- Keeps the magnets of a servo motor's rotor in place should their glue fail.
- It covers 24 magnets of 4.3 g, in three rows over 54 mm, whose crowns reach a diameter of 34.4 mm. Their mass sits at a radius of about 15.3 mm.
- At each end it is carried by a ring 34.52 mm across and 4 mm wide; 62 mm over both rings.
- Outside it the stator's bore is 35.9 mm. Leave at least 0.35 mm of running gap all round, and remember that every bit of gap costs torque.
- The motor's field must pass through it.
- Top speed 6700 rpm, up to 130 °C; 10,000 a year.

Each magnet pulls with 0.0043 × 0.0153 × 702² = 32 N at top speed. Eight in a row, spread over 18 mm of length, press on the sleeve with about 0.13 MPa. In a wall of 0.2 mm that makes 0.13 × 17.4 / 0.2 = 11 MPa, which is small for stainless steel, so handling and not strength sets the wall.

I take annealed, seamless 304 tube, 35 x 0.2. It isn't magnetic, so it doesn't short the magnets' field, and it has no weld to make one side different. Its bore of 34.6 slides over the end rings with 0.08 of play and clears the magnets by 0.1 all round, which adhesive fills. The running gap is 0.45.

It needs no shaping: it is parted at 62 mm with a fine wheel, over a plug so the thin wall stays round, and both ends are brushed.

The part in CadQuery (millimetres):

```python
"""Rotor sleeve."""

import cadquery as cq

STACK_L = 54  # the three rows of magnets
SLEEVE_D = 34.6
SLEEVE_T = 0.2
RING_T = 4

result = (
    cq.Workplane("XY")
    .circle(SLEEVE_D / 2 + SLEEVE_T)
    .circle(SLEEVE_D / 2)
    .extrude(STACK_L + 2 * RING_T)
)
```
